- One of four short legs that hold a cargo cart's deck above its chassis.
- Below: an aluminium foot block, 60 × 30 mm on top, screwed to the chassis. The post's axis is 18 mm from one end of the block and central across it. On that axis an M8 thread runs right through the block; its screw comes from below, after welding, and ends inside the block.
- Above: a 6 mm aluminium plate, its underside 87 mm over the block.
- That plate's two M8 screws sit 34 mm from the post's axis, in two directions at right angles. Their 16 mm washers and a key must be reached from below, beside the post.
- Load: 450 N down, together with 110 N sideways at the top.
- Outdoor use, rain.
- 1,600 a year.

At 1,600 a year, a plain length of stock with two saw cuts is hard to beat. The post is 30 mm square 6061-T6 tube with 2 mm walls, cut to 87 mm and welded to block and plate, which are aluminium too.

Stress does not choose the size. The sideways push gives 110 × 87 = 9.6 N m at the foot, or 5 MPa on this section, and the weight adds 2 MPa.

The neighbours guide it instead. A 30 mm square covers the full width of the block, and leaves 3 mm of it at the heel for the weld. On the other side, 11 mm stays free between the post's face and each washer, so the screws can be reached. A square tube also gives flat faces to line up with the block. It needs no holes, since no screw passes through it, and the block's open thread lets the hot air out while both ends are welded shut.

CAD program (OpenSCAD, mm):

```openscad
// Post.

$fn = 96;

PLATE_T = 6;
TUBE_WALL = 2;
TOP_Z = 289;
DECK_Z = 430;
DECK_T = 3;
BEAM = 30;
POST = 30;
FOOT_H = 15;
BEAM_Z = DECK_Z - DECK_T - BEAM;
POST_L = BEAM_Z - PLATE_T - TOP_Z - FOOT_H;


module square_tube(size) {
    difference() {
        square(size, center = true);
        square(size - 2 * TUBE_WALL, center = true);
    }
}


linear_extrude(height = POST_L)
    square_tube(POST);
```
